- Carries one side of a robot's swinging wrist in its fork; a drive shaft runs through it at up to 5500 rpm.
- Distances are from the wrist's middle, outwards along the swing axis.
- Fork cheek, alloy: 60.5 to 76, bore Ø67. It can be tapped anywhere within Ø94. The true axis is set by a reducer in the other cheek and may lie 0.1 off this bore.
- Wrist: bearing of bore 60, from 38 to 48, fixed in the wrist, free to slide on this part; lip seal beyond it on Ø60, to 56.
- Drive shaft: bearings 15 × 32 × 9 at 38 and at 68, the outer one preloaded by a 1.6 mm high wave spring; lip seal 19 × 27 × 6 at 58. A gear pushes the shaft outwards.
- A belt runs from 80.5 outwards, its strands 13 to 17 mm either side of the axis.
- Radial load 3.4 kN at peak. Grease inside must not leak. The gap between wrist and fork is open to water and dirt, which must not pass the cheek to the belt.
- 800 a year.

Three seats must share one axis, so this is a turned piece of C45 with the Ø60 journal and both Ø32 bearing seats ground in line.

The journal is 59.97 mm, a sliding fit, because the wrist is located from the other cheek. Where the part passes the fork it is Ø66.8 in a Ø67 bore. That 0.2 mm of play lets it find the reducer's axis before it is tightened. An O-ring in a groove there keeps water and dirt from the belt; the grease is held by the two lip seals.

Having play, the joint holds by friction: eight M5 at 5.2 kN each give 8 × 5.2 × 0.12 = 5 kN, against 3.4. This margin is modest, so the screws need thread lock.

The flange is only 3 mm thick, which leaves 1.5 mm to the belt. The screw heads stand higher than the belt's edge, but on an 80 mm circle the strands run between them. Two M4 threads jack the part out again.

Inside, a Ø24 shoulder behind the inner bearing takes the gear's thrust, and the outer bearing slides on its spring.

CAD program (build123d, mm):

```python
"""Trunnion."""

import math
from typing import NamedTuple
from build123d import *

X, Y, Z = Vector(1, 0, 0), Vector(0, 1, 0), Vector(0, 0, 1)
LEAD = 0.8  # lead-in of seats
FIT = 0.03  # comes off a spigot or shaft that slides into its seat
PITCH = {3: 0.5, 4: 0.7, 5: 0.8, 6: 1, 8: 1.25, 10: 1.5, 12: 1.75}
CLEAR = {3: 3.4, 4: 4.5, 5: 5.5, 6: 6.6, 8: 9, 10: 11, 12: 13.5}
ORING_SQUEEZE = 0.5  # 17 % of a 3 mm cord, 25 % of a 2 mm one


def facing(way, x=0, y=0, z=0):
    """The plane through x, y, z that looks along way."""
    return Plane((x, y, z), x_dir=Y if abs(way.X) > 0.9 else X, z_dir=way)


def at(plane, point, z=0):
    return Plane(plane.location * Pos(*point, z))


def ring(pcd, count, first=None):
    first = 180 / count if first is None else first
    return [polar(pcd / 2, first + k * 360 / count) for k in range(count)]


def polar(r, degrees):
    return r * math.cos(math.radians(degrees)), r * math.sin(math.radians(degrees))


class Bolts(NamedTuple):
    m: int
    pcd: float
    count: int
    first: float = None

    @property
    def points(self):
        return ring(self.pcd, self.count, self.first)


class Seat(NamedTuple):
    """A machined round face or bore, from top down to floor in its plane; cored: the hole that is there before."""
    name: str
    plane: Plane
    d: float
    top: float
    floor: float
    cored: float = 0
    fit: bool = False


class Pocket(NamedTuple):
    """A milled rectangle with round corners, from top down to floor in its plane."""
    name: str
    plane: Plane
    x: tuple
    y: tuple
    r: float
    top: float
    floor: float


class Holes(NamedTuple):
    """kind: drill, ream, sink (flat bottom), cone (ends in the drill's point) or tap (d and depth are the thread's); deep: of a tap's core hole, or of a drill's point."""
    name: str
    plane: Plane
    points: list
    kind: str
    d: float
    depth: float
    deep: float = 0
    pitch: float = 0

    @property
    def lead(self):
        return self.pitch or PITCH[self.d]

    @property
    def core(self):
        return round(self.d - self.lead + 0.001, 1)

    @property
    def core_depth(self):
        return self.deep or self.depth + 2.5 * self.lead


class Oring(NamedTuple):
    bore: float
    cord: float

    @property
    def room(self):
        """Its height when it is fitted."""
        return self.cord - ORING_SQUEEZE

    def groove(self, z):
        """In a shaft, about z: the floor's diameter, from, to."""
        half = round(0.67 * self.cord, 1)
        return self.bore, z - half, z + half


def oring_for(bore, cord):
    """The O-ring that seals a shaft in this bore."""
    return Oring(round(bore - 2 * (cord - ORING_SQUEEZE)), cord)


class Motor(NamedTuple):
    """AC servo motor: its face lies on z = 0, its shaft points to +z."""
    frame: float
    flange: float
    stator: float  # lengths behind the face: to the brake, the encoder and the end
    brake: float
    length: float
    cap: float
    pilot: tuple  # diameter, height
    bolts: Bolts
    shaft: tuple  # diameter, length, thread in its end
    key: tuple  # width, height, length, depth in the shaft
    power: Plane  # the mouths of its sockets; x is the way that the lead leaves
    signal: Plane


MOTOR_60 = Motor(60, 7, 72, 98, 130, 26, (50, 3), Bolts(4, 70, 4), (14, 29, 5), (5, 5, 16, 3),
                 *(Plane((0, side * 22.4, -100), polar(1, side * 35), -Z) for side in (1, -1)))
SHAFT_SHOULDER = 1  # stands out of a motor's pilot
WAVE_RECESS = (67, 3)
BEARING_6002 = (15, 32, 9)
BEARING_J5 = (60, 78, 10)
SEAL_CROSS = (19, 27, 6)
DRIVEN_START = 9
MITRE_BACK = 38
WAVE_SPRING = (26.4, 31.6, 0.4, 1.6)  # bore, outside, strip, fitted height; free 3
CHEEK_IN = 62
CHEEK_OUT = 76
WRIST_MOTOR_FACE = 64
TRUNNION_FLANGE, TRUNNION_BOLTS, TRUNNION_JACKS = (92, 3), Bolts(5, 80, 8, 0), Bolts(4, 80, 2, 112.5)  # the J6 belt runs between the screws' heads
TRUNNION_RING, TRUNNION_RING_AT, TRUNNION_PLAY = oring_for(WAVE_RECESS[0], 2), 68, 0.2  # the play lets it find the reducer's axis
J6_BEARING_AT = MITRE_BACK + BEARING_6002[2]
PULLEY_AT = WRIST_MOTOR_FACE + MOTOR_60.pilot[1] + SHAFT_SHOULDER  # from the middle of the fork to the pulleys' hubs
DRIVEN_AT = PULLEY_AT + DRIVEN_START


def turned(profile, plane=Plane.XY, rounds=()):
    """A profile of (r, z), turned about the plane's z; rounds: (corner's number, radius)."""
    with BuildPart() as piece:
        with BuildSketch(Plane(plane.origin, plane.x_dir, -plane.y_dir)) as section:
            Polygon(*profile, align=None)
            for corner, radius in rounds:
                fillet(section.vertices().sort_by_distance(profile[corner])[0], radius)
        revolve(axis=Axis(plane.origin, plane.z_dir))
    return piece.part


def bar(plane, size, start, end, r=0, taper=0):
    """A rectangle about the plane's origin, extruded from start to end; taper narrows it on the way."""
    with BuildPart() as piece:
        with BuildSketch(plane.offset(start)):
            RectangleRounded(*size, r) if r else Rectangle(*size)
        extrude(amount=end - start, taper=taper)
    return piece.part


def machine(*features):
    """Takes seats, pockets and holes out of the piece that is being built."""
    for f in features:
        if isinstance(f, Seat):
            r = f.d / 2
            mouth = [(r, f.top - LEAD), (r + LEAD, f.top)] if f.fit else [(r, f.top)]
            add(turned([(0, f.floor), (r, f.floor), *mouth, (0, f.top)], f.plane), mode=Mode.SUBTRACT)
        elif isinstance(f, Pocket):
            add(bar(at(f.plane, (sum(f.x) / 2, sum(f.y) / 2)), (f.x[1] - f.x[0] + 0.002, f.y[1] - f.y[0] + 0.002), f.floor, f.top, f.r), mode=Mode.SUBTRACT)
        else:
            core = [(f.core / 2, -f.depth), (f.core / 2, -f.core_depth), (0, -f.core_depth)] if f.kind == "tap" else [(0, -(f.deep or f.depth + 0.3 * f.d * (f.kind == "cone")))]
            hole = turned([(0, 0), (f.d / 2, 0), (f.d / 2, -f.depth), *core])
            add([hole.moved(at(f.plane, p).location) for p in f.points], mode=Mode.SUBTRACT)


def cut_groove(d, start, end):
    add(turned([(d / 2, start), (d / 2 + 4, start), (d / 2 + 4, end), (d / 2, end)]), mode=Mode.SUBTRACT)


def stepped(steps, edge=0.5):
    """The outline (r, z) of a row of (diameter, from, to), z rising, with its two ends chamfered."""
    line = [(d / 2, z) for d, start, end in steps for z in (start, end)]
    (r0, z0), (r1, z1) = line[0], line[-1]
    return [(r0 - edge, z0), (r0, z0 + edge), *line[1:-1], (r1, z1 - edge), (r1 - edge, z1)]


def tube(outside, inside=None):
    """Closes an outline with a bore's, or along the axis."""
    return [*outside, *(inside or [(0, outside[0][1]), (0, outside[-1][1])])[::-1]]


TRUNNION_END, TRUNNION_JOURNAL = CHEEK_OUT + TRUNNION_FLANGE[1], BEARING_J5[0] - FIT  # it slides into its bearing, which is the floating one of J5
TRUNNION = stepped([(TRUNNION_JOURNAL, MITRE_BACK, CHEEK_IN), (WAVE_RECESS[0] - TRUNNION_PLAY, CHEEK_IN, CHEEK_OUT), (TRUNNION_FLANGE[0], CHEEK_OUT, TRUNNION_END)], LEAD)
OUTER_BEARING_AT, CROSS_SEAL_AT, CROSS_LIP = DRIVEN_AT - BEARING_6002[2], 58, 24
WAVE_SPRING_AT = OUTER_BEARING_AT - WAVE_SPRING[3]
TRUNNION_BORE = [(BEARING_6002[1] / 2 + 0.5, MITRE_BACK), (BEARING_6002[1] / 2, MITRE_BACK + 0.5), (BEARING_6002[1] / 2, J6_BEARING_AT), (CROSS_LIP / 2, J6_BEARING_AT), (CROSS_LIP / 2, CROSS_SEAL_AT),
                 (SEAL_CROSS[1] / 2, CROSS_SEAL_AT), (SEAL_CROSS[1] / 2, WAVE_SPRING_AT - 0.3), (SEAL_CROSS[1] / 2 + 0.3, WAVE_SPRING_AT),
                 (BEARING_6002[1] / 2, WAVE_SPRING_AT), (BEARING_6002[1] / 2, TRUNNION_END - 0.5), (BEARING_6002[1] / 2 + 0.5, TRUNNION_END)]
TRUNNION_HOLES = [Holes("screws", facing(Z, z=TRUNNION_END), TRUNNION_BOLTS.points, "drill", CLEAR[TRUNNION_BOLTS.m], TRUNNION_FLANGE[1] + 2),
                  Holes("jacking threads", facing(Z, z=TRUNNION_END), TRUNNION_JACKS.points, "tap", TRUNNION_JACKS.m, TRUNNION_FLANGE[1] + 2)]

with BuildPart() as trunnion:
    add(turned(tube(TRUNNION, TRUNNION_BORE)))
    cut_groove(*TRUNNION_RING.groove(TRUNNION_RING_AT))
    machine(*TRUNNION_HOLES)

result = trunnion.part
```
